A gripper's wooden fingertips are too slippery to hold a cup, so each gets a soft cover.

Fingertip: a straight bar 12 mm wide and 6 mm thick, edges rounded to 1 mm, open at the end, with just over 30 mm of straight length.

The cover must:
- hold objects up to 100 g between two tips that press with at least 1 N each, which takes a friction of 0.5;
- stay on without glue, and come off by hand when it is worn;
- add little thickness, since the jaws have to close fully;
- be easy to see from across a classroom.

Need: 20 a year.

Stock silicone tube does all of this with one cut. I take red tube of 10 mm bore and 12 mm outside, cut to 25 mm, which covers the gripping part of the tip.

The fit comes from the girth. The bore measures 31.4 mm round, and the bar with its rounded edges 34.3 mm, so the tube stretches by 9%. That holds it without glue, and it can still be pulled off. On the finger it takes the bar's shape. It is drawn 13.4 x 7.4 mm outside with rounded corners, 0.7 mm proud of the wood, but a 1 mm wall stretched by 9% stays about 0.95 mm thick, so the jaws meet slightly sooner.

Silicone on card, wood or plastic should reach the friction of 0.5, though this is worth trying on a glossy cup. A moulded cap would look neater, but twenty a year can't pay for a mould.

The model, in CadQuery:

```python
"""Jaw sleeve."""

import cadquery as cq

PLY = 6
EDGE_R = 1  # rounding of the fingertip's edges
TIP_W = 12
SLEEVE_L, SLEEVE_WALL, SLEEVE_GRIP = 25, 1, 0.6  # round tube 10 x 12, stretched 9% on the finger and drawn in the finger's section
SLEEVE_W, SLEEVE_H = TIP_W - SLEEVE_GRIP + 2 * SLEEVE_WALL, PLY - SLEEVE_GRIP + 2 * SLEEVE_WALL
SLEEVE_R = EDGE_R + SLEEVE_WALL

bore = (
    cq.Workplane("YZ")
    .rect(TIP_W - SLEEVE_GRIP, PLY - SLEEVE_GRIP)
    .extrude(SLEEVE_L)
    .edges("|X")
    .fillet(EDGE_R)
)

sleeve = (
    cq.Workplane("YZ")
    .rect(SLEEVE_W, SLEEVE_H)
    .extrude(SLEEVE_L)
    .edges("|X")
    .fillet(SLEEVE_R)
    .cut(bore)
)

result = sleeve
```
